The output of a robot joint needs a face piece that fills the steel carrier's dish and frames the link's fixing points. Its underside rests on the dish's floor, which is the datum; the dish is 23 mm wide and 2 mm deep with a 0.3 mm chamfer inside its rim, inside a bearing of 25 mm bore. Four steel sleeves on a 16 mm circle pass through it, with 3.2 mm shanks and hexagon heads 4 mm across flats that sit from 0.8 to 2.4 mm, and a 3 mm centring pin comes down the middle. The sleeves carry the clamp and the 5 N m, so this piece only has to stay in place; it turns in a 29.5 mm opening whose outer face is at 4.4 mm. Ten a year, used indoors.

With the load in the steel sleeves, this piece can be plastic. I print it solid in ASA, foot down and pockets up, so the pockets need no support.

Its foot is 22.6 mm and stands in the 23 mm dish with 0.2 mm of play a side. From 1.7 mm up the side slopes out at 45° to 24.8 mm, over the dish's chamfered rim; that slope also prints without support. It clears the rim's 0.3 mm chamfer by the same 0.2 mm a side as the foot. A slope from 1.5 mm up would lie right on that chamfer with no gap, and a print that comes out slightly wide would ride on the rim and not on the dish's floor. The hub is 3.2 mm thick, so the sleeves' heads lie 0.8 mm below its face and its face lies 1.2 mm inside the opening.

The pockets are 4.2 mm across flats and 2.4 mm deep. They leave a 0.8 mm floor, which the heads hold down. The shank holes are 3.5 mm and the centre hole 3.2 mm, so the carrier places the sleeves and the pin, not the print. The face also has a shallow 12 mm recess and a 5.6 mm one.

The part in build123d (millimetres):

```python
"""Hub. The printed face of the output. Four steel sleeves pass through it, so it carries neither the link's clamp nor its torque."""

from build123d import *

BIG_BEARING = (25, 32, 4)  # 6705-2RS: bore, outside, width
LEAD_IN = 0.3
HUB_D = BIG_BEARING[0] - 0.2
HUB_T = 3.2
HUB_FOOT_D = 22.6
HUB_FOOT_H = 1.7  # the slope above it clears the dish's chamfered rim by 0.2 a side
HUB_SCREW_R, HUB_POCKET_DEPTH = 8, 2.4
HUB_DISH, HUB_RECESS, HUB_HOLE_D = (12, 0.4), (5.6, 1.8), 3.2  # diameter, depth
HEX_AF = 4
SHANK_D = 3.2


def rims(builder, *places):
    """The round edges about the piece's axis at each (diameter, height)."""
    circles = builder.edges().filter_by(GeomType.CIRCLE)
    return [e for e in circles for d, z in places
            if abs(2 * e.radius - d) < 1e-3 and (e.arc_center - Vector(0, 0, z)).length < 1e-3]


def half_section(*points):
    """A turned piece's half section, from (diameter, height) corners."""
    with BuildSketch(Plane.XZ) as section:
        Polygon(*[(d / 2, z) for d, z in points], align=None)
    return section.sketch


rim, dish, recess = HUB_FOOT_H + (HUB_D - HUB_FOOT_D) / 2, HUB_T - HUB_DISH[1], HUB_T - HUB_RECESS[1]
with BuildPart() as hub:
    revolve(half_section(
        (HUB_HOLE_D, 0), (HUB_FOOT_D, 0), (HUB_FOOT_D, HUB_FOOT_H), (HUB_D, rim), (HUB_D, HUB_T), (HUB_DISH[0], HUB_T),
        (HUB_DISH[0], dish), (HUB_RECESS[0], dish), (HUB_RECESS[0], recess), (HUB_HOLE_D, recess)), Axis.Z)
    chamfer(rims(hub, (HUB_FOOT_D, 0)), LEAD_IN)
    # Pockets for the sleeves' heads
    with BuildSketch(Plane.XY.offset(HUB_T)):
        with PolarLocations(HUB_SCREW_R, 4):
            RegularPolygon(HEX_AF / 2 + 0.1, 6, major_radius=False, rotation=30)
    extrude(amount=-HUB_POCKET_DEPTH, mode=Mode.SUBTRACT)
    with PolarLocations(HUB_SCREW_R, 4):
        Hole((SHANK_D + LEAD_IN) / 2)

result = hub.part
```
